Beside the waste opening of a litter machine, a flap must feel a trapped paw and trip a switch. Take x outward from the machine's middle plane, y along the opening and z up from the flap's hinge. The hinge seats, for 4 mm pins, lie at x 91.5, y ±55.5. The opening's lip is at x 77.5 and 166 long; the drum's port passes at x 67. Above is a bowl 2.5 thick, its underside at radius 246.8 at y ±17, 244.6 at y ±50 and 241.4 at y ±83, in a smooth curve, or 257.5 within 14 mm of the middle, about an axis 261 over the hinge. A chute wall stands at x 84 to 86.5 and may be notched. The switch's lever waits at x 94, y 36, z 20 and trips after 2.1 mm. The drum can push with 62 N. Litter must not lodge behind the flap. 100,000 a year.

The flap has to be met before the lip is, along the whole opening. Its face therefore stands at x 71.5, 6 mm proud of the lip and still 4.5 mm clear of the port, and it is 165 mm long.

PP suits a light, washable piece with moulded pins. The walls are 2.2 mm, and the body is hollow and open below, so litter that gets in falls out again. A closed roof runs under the bowl with a 1 mm gap. It is tilted 9° because the flap rises as it swings.

Three arms pass through the chute wall. The tall one, 20.5 mm high, meets the lever; over the full swing of 7.9° it moves the lever's edge by 20 × sin 7.9° = 2.7 mm, against the 2.1 mm needed. A small head on this arm rests on the wall and sets the home position.

The switch sits off centre, so a squeeze at the far corner twists the bar and uses up most of that margin. That corner needs a test.

The model, in CadQuery:

```python
"""Pinch bar. A flap that stands proud of the bowl's lip, on arms through the wall: what is caught swings it onto the switch's lever. Its pins lie at z = 0."""

import math
import cadquery as cq


def sind(angle):
    return math.sin(math.radians(angle))


def cosd(angle):
    return math.cos(math.radians(angle))


def tand(angle):
    return math.tan(math.radians(angle))


WALL = 2.5
RIB = 1.8
DRAFT = 0.6
AXIS_Z = 404  # the drum's axis above the floor
SIDES = (1, -1)
DRUM_R = 240
DRUM_FRONT = -212
DRUM_REAR = 210
BELLY_R, SHOULDER_R = 1070, 138  # the two arcs of the drum's flank
BELLY_FROM, BELLY_TO = 2, 8  # the belly's slope at the joint and at the shoulder
FLOOR_Z = 135
BOWL_GAP, GROOVE_R, GROOVE_HALF = 5, 255, 12
CHUTE_X = 84
PINCH_X = 91.5
PINCH_Z = 143
PINCH_PIN = 4
PINCH_FACE = 71.5
PINCH_REAR = 79.4
PINCH_END = 82.6
PINCH_T = 2.2
PINCH_HALF = 52.3
ROOF_GAP, ROOF_TILT = 1, 9  # tilted against the bowl, it keeps this gap as it swings
PINCH_NUB, NUB_Y, NUB_H, ARM_H, ARM_T = 94, 36, 20.5, 9, 2.6
PINCH_ARMS = ((-PINCH_HALF, ARM_H), (PINCH_HALF, ARM_H), (NUB_Y, NUB_H))


def slab(w, l, h, draft=DRAFT):
    """A drafted block, w by l at z = 0, that narrows toward h."""
    lean = h * tand(draft)
    return (
        cq.Workplane("XY")
        .rect(w, l)
        .workplane(offset=h)
        .rect(w - 2 * lean, l - 2 * lean)
        .loft(ruled=True)
    )


KNEE_Y = BELLY_R * (sind(BELLY_TO) - sind(BELLY_FROM))
KNEE_R = DRUM_R - BELLY_R * (cosd(BELLY_FROM) - cosd(BELLY_TO))


def drum_r(y, off=0):
    """Radius of the drum's flank at y, or of a face that stands off it."""
    if abs(y) <= KNEE_Y + off * sind(BELLY_TO):
        return DRUM_R - BELLY_R * cosd(BELLY_FROM) + math.sqrt((BELLY_R + off) ** 2 - (abs(y) + BELLY_R * sind(BELLY_FROM)) ** 2)
    return KNEE_R - SHOULDER_R * cosd(BELLY_TO) + math.sqrt((SHOULDER_R + off) ** 2 - (abs(y) - KNEE_Y + SHOULDER_R * sind(BELLY_TO)) ** 2)


def globe(off=0):
    """The drum's solid body, or one that stands off it."""
    knee = KNEE_Y + off * sind(BELLY_TO)
    front, rear = DRUM_FRONT - off, DRUM_REAR + off
    stations = (front, -knee, 0, knee, rear)
    section = cq.Workplane("XY").moveTo(0, front).lineTo(drum_r(front, off), front)
    for a, b in zip(stations, stations[1:]):
        mid = (a + b) / 2
        section = section.threePointArc((drum_r(mid, off), mid), (drum_r(b, off), b))
    return section.lineTo(0, rear).close().revolve(360, (0, 0, 0), (0, 1, 0))


def bowl(off=0):
    """The hollow that the drum lies in, with the groove for its flange."""
    groove = (
        cq.Workplane("XY")
        .polyline([
            (200, -GROOVE_HALF - 14 - off),
            (GROOVE_R + off, -GROOVE_HALF - 0.8 * off),
            (GROOVE_R + off, GROOVE_HALF + 0.8 * off),
            (200, GROOVE_HALF + 14 + off),
        ])
        .close()
        .revolve(360, (0, 0, 0), (0, 1, 0))
    )
    return globe(BOWL_GAP + off).union(groove).translate((0, 0, AXIS_Z))


def over_roof(deep=0):
    """In a pinch bar's frame, all that lies over its roof, and so much of the roof."""
    edge_z = AXIS_Z - PINCH_Z - math.sqrt((DRUM_R + BOWL_GAP) ** 2 - PINCH_REAR ** 2)
    return (
        bowl(WALL + ROOF_GAP + deep)
        .translate((0, 0, -PINCH_Z))
        .rotate((PINCH_REAR, 0, edge_z), (PINCH_REAR, 1, edge_z), -ROOF_TILT)
    )


def flap(face=PINCH_FACE, off=0):
    """A block over the flap's plan."""
    return slab(PINCH_REAR + off - face, 2 * (PINCH_END + off), 40).translate(((face + PINCH_REAR + off) / 2, 0, 0))


middle = (PINCH_FACE + PINCH_REAR) / 2
wall = CHUTE_X + WALL + (PINCH_Z - FLOOR_Z - WALL - 0.5) * tand(DRAFT)

hollow = flap(PINCH_FACE + PINCH_T, 2).cut(over_roof(PINCH_T))
for y, h in PINCH_ARMS:  # webs from the roof to the arms
    hollow = hollow.cut(slab(20, ARM_T, 40, -DRAFT).translate((middle, y, 0)))

bar = flap().cut(over_roof()).cut(hollow)
for y, h in PINCH_ARMS:
    arm = slab(PINCH_NUB - PINCH_REAR + 1, ARM_T, h)
    bar = bar.union(arm.translate(((PINCH_REAR - 1 + PINCH_NUB) / 2, y, 0)))

# at rest this head lies on the wall
bar = bar.union(slab(RIB, 9, NUB_H).translate((wall + RIB / 2, NUB_Y, 0)))

for t in SIDES:
    pin = (
        cq.Workplane("XZ", origin=(PINCH_X, t * (PINCH_HALF + 2.5), 0))
        .circle(PINCH_PIN / 2)
        .extrude(4, both=True)
    )
    bar = bar.union(pin)

result = bar
```
